400 mowers a year need a bar across the hood, by which the operator lifts it. The bar also shields the air screen from low branches.

Coordinates in mm: across from the centre plane, aft of the frame's datum, above ground.
- Ends: permanently joined to two half sleeves on the hood, each of 17 mm outside radius. Their axes pass (±288, 302, 612) and run nearly fore and aft, rising 3° and spreading 1.5° toward the rear.
- Cowl and air screen reach up to 650 high at 180 aft, within 170 of the centre plane. Nothing may touch them.
- The cowl's foot reaches 198 from the centre plane. Beside it, the hood's top is 610 high.
- A gloved hand must get round the bar outside the cowl.
- Nothing above 800.
- Load: 500 N at the middle, in any direction.
- Rain, sun and knocks from branches.

A bent tube makes handle and guard in one piece. I choose 30 x 2 mm in S235, a good size for a gloved grip. Taken as a straight beam of 577 mm, 500 N in the middle gives 72 N m; the tube's 1,155 mm³ bring that to 62 MPa.

From each sleeve the bar rises to (272, 236, 698), then runs in to (120, 180, 705) and level across. Its underside is at 690 there, 40 mm above the screen, and its top at 720. Outside the cowl, its underside stands about 75 mm above the hood. With all four corners 30 mm lower, 45 mm would remain there, still high enough for fingers. But from the cowl's foot to the corner at 272 there are only 79 mm of bar, and beyond it the lower bar would drop to 14 mm from the sleeve, too close for fingers. A gloved hand is about 100 mm broad, so it would lack 21 mm. At the height I choose, the outer bend ends 40 mm clear of the sleeve, and fingers fit round the whole of it: 49 mm of straight bar and 53 mm of bend make about 100 mm outside the cowl.

Four bends share one radius of 45 mm, 1.5 times the tube, so a single bending die serves. The ends are notched with a 34 mm hole saw to the curve of the sleeves. They then meet with a close, even gap and weld all round. That seals the tube, and without a vent the air heated inside would blow through the last of the weld. So the bar gets a 3 mm hole in its underside before welding, 200 from the centre plane. The bar is powder coated after welding.

The model, in CadQuery:

```python
"""Cross bar."""

import math
import cadquery as cq

SKIN = 1.5
TUBE_WALL = 2
HOOP_Y = -460
HOOP_Z = 373
RAIL_D = 30
TOWER_Y = 366
RAIL = [(168, HOOP_Y, HOOP_Z), (231, -343, 514), (280, -22, 596), (290, TOWER_Y - 0.9, 616)]
HOOD_TILT = 2
SADDLE_R = 15.5
CROSS_BAR, CROSS_BAR_Y, CROSS_BAR_R = [(272, 236, 698), (120, 180, 705)], 302, 45  # high enough for a gloved hand outside the cowl
VENT_D, VENT_X = 3, 200
DOWN = (0, 0, -1)


def across(point):
    """The same point or direction on the other side."""
    return cq.Vector(-point.x, point.y, point.z)


def bent(points, radius, diameter, wall):
    """Tube through the corner points of its centre line."""
    edges, start = [], points[0]
    for before, corner, after in zip(points, points[1:], points[2:]):
        a, b = (corner - before).normalized(), (after - corner).normalized()
        back = radius * math.tan(a.getAngle(b) / 2)
        edges += [
            cq.Edge.makeLine(start, corner - a * back),
            cq.Edge.makeTangentArc(corner - a * back, a, corner + b * back),
        ]
        start = corner + b * back
    path = cq.Wire.assembleEdges([*edges, cq.Edge.makeLine(start, points[-1])])
    end = cq.Plane(origin=points[0], normal=points[1] - points[0])
    return cq.Workplane(end).circle(diameter / 2).circle(diameter / 2 - wall).sweep(path)


def bore(diameter, at, way, depth):
    return cq.Workplane(cq.Plane(origin=at, normal=way)).circle(diameter / 2).extrude(depth)


HOOD_TOP = cq.Vector(0, -math.sin(math.radians(HOOD_TILT)), math.cos(math.radians(HOOD_TILT)))
RAIL_WAY = (cq.Vector(RAIL[3]) - cq.Vector(RAIL[2])).normalized()
RAIL_OUT = RAIL_WAY.cross(HOOD_TOP).normalized()
RAIL_UP = RAIL_OUT.cross(RAIL_WAY)
SADDLE_AT = (
    cq.Vector(RAIL[2])
    + RAIL_WAY * ((CROSS_BAR_Y - RAIL[2][1]) / RAIL_WAY.y)
    - RAIL_UP * (SADDLE_R - RAIL_D / 2)
)
CROSS_BAR_LINE = [SADDLE_AT, *(cq.Vector(p) for p in CROSS_BAR)]
CROSS_BAR_LINE += [across(p) for p in reversed(CROSS_BAR_LINE)]

notch = bore(2 * (SADDLE_R + SKIN), SADDLE_AT - RAIL_WAY * 60, RAIL_WAY, 100)
corner, run = CROSS_BAR_LINE[1], CROSS_BAR_LINE[2] - CROSS_BAR_LINE[1]
vent = bore(VENT_D, corner + run * ((VENT_X - corner.x) / run.x), DOWN, RAIL_D)

result = (
    bent(CROSS_BAR_LINE, CROSS_BAR_R, RAIL_D, TUBE_WALL)
    .cut(notch)  # notched to sit on the saddles
    .cut(notch.mirror("YZ"))
    .cut(vent)  # vents the tube while it is welded
)
```
